The right steered wheel of a 5 t cart hangs in a fork, and this is the fork's top. From the kingpin's axis: the pin has a 49.9 mm spigot, 17 mm long; two legs, 20 mm thick and 110 mm wide, stand below with outer faces 105 mm to each side; a tie rod's 20 mm stud sits 231 mm behind and 66 mm inward; a steering cylinder's 25 mm pin sits 135 mm ahead. A 25 x 60 mm block for that pin's upper support stands on the part, centred 44 mm outward and 110 mm ahead, turned 30°. The cylinder pulls 25.8 kN, the tie rod 29 kN. At full lock a 30 mm stop pin, 140 mm along the line from kingpin to stud, stands 50 mm off it. Tyre and kingpin boss leave 38 mm of height. 60 a year.

Fork top, track arm and cylinder arm all lie in one plane, so I cut them as one plate and need no weld between the arms. It is 25 mm S355, laser-cut, and leaves 13 mm of the height for clearances.

The middle is 226 x 130 mm, which leaves 8 to 10 mm beside the legs for welds, and 6 mm at their outer corners, where the plate is rounded. The track arm is 70 mm wide, so its straight edge meets the stop pin at full lock. Where it leaves the middle, 29 kN square to it at 172 mm would bend it to about 245 MPa.

The forward arm widens outward to carry the block, and serves as the lower cheek for the cylinder's pin. The kingpin's 50 mm bore goes right through; the spigot fills 17 mm of it and leaves 8 mm below for its weld. The 25 mm hole is reamed after welding, in line with the upper support. All bores have a 1 mm lead-in on top.

CAD program (CadQuery, mm):

```python
"""Right crown."""

import math
import cadquery as cq

CROWN = (226, 130)
CROWN_T = 25
ARM_W = 70
CROWN_BORE = 50
TRACK_ARM = 240
TRACK_LEAN = 16
RAM_ARM = 135
STUD_D = 20
TRACK_EYE = (TRACK_ARM * math.sin(math.radians(TRACK_LEAN)), TRACK_ARM * math.cos(math.radians(TRACK_LEAN)))  # inward, rearward
RAM_PIN_D = 25
CLEVIS_SEAT = (78, 150)


def lead_in_bores(body, d, thickness, spots=((0, 0),)):
    """Bores a plate, with a 1 mm lead-in on its upper face."""
    return (
        body.faces(">Z")
        .workplane(origin=(0, 0, thickness))
        .pushPoints(list(spots))
        .cskHole(d, d + 2, 90)
    )


eye = (-TRACK_EYE[0], -TRACK_EYE[1])
tip = RAM_ARM + ARM_W / 2

track_arm = (
    cq.Workplane("XY")
    .center(eye[0] / 2, eye[1] / 2)
    .slot2D(TRACK_ARM + ARM_W, ARM_W, 90 - TRACK_LEAN)
    .extrude(CROWN_T)
)
ram_arm = (
    cq.Workplane("XY")
    .polyline([(-ARM_W / 2, 0), (CLEVIS_SEAT[0], 0), CLEVIS_SEAT, (ARM_W / 3, tip), (-ARM_W / 2, tip)])
    .close()
    .extrude(CROWN_T)
)

plate = cq.Workplane("XY").rect(*CROWN).extrude(CROWN_T).union(track_arm).union(ram_arm)
plate = plate.edges("|Z and >Y").fillet(ARM_W / 2)
plate = plate.edges("|Z").filter(lambda e: abs(e.Center().y - CLEVIS_SEAT[1]) < 0.01).fillet(20)
plate = plate.edges("|Z").filter(lambda e: abs(abs(e.Center().y) - CROWN[1] / 2) < 0.01).fillet(15)

plate = lead_in_bores(plate, CROWN_BORE, CROWN_T)
plate = lead_in_bores(plate, STUD_D, CROWN_T, [eye])
plate = lead_in_bores(plate, RAM_PIN_D, CROWN_T, [(0, RAM_ARM)])

result = plate
```
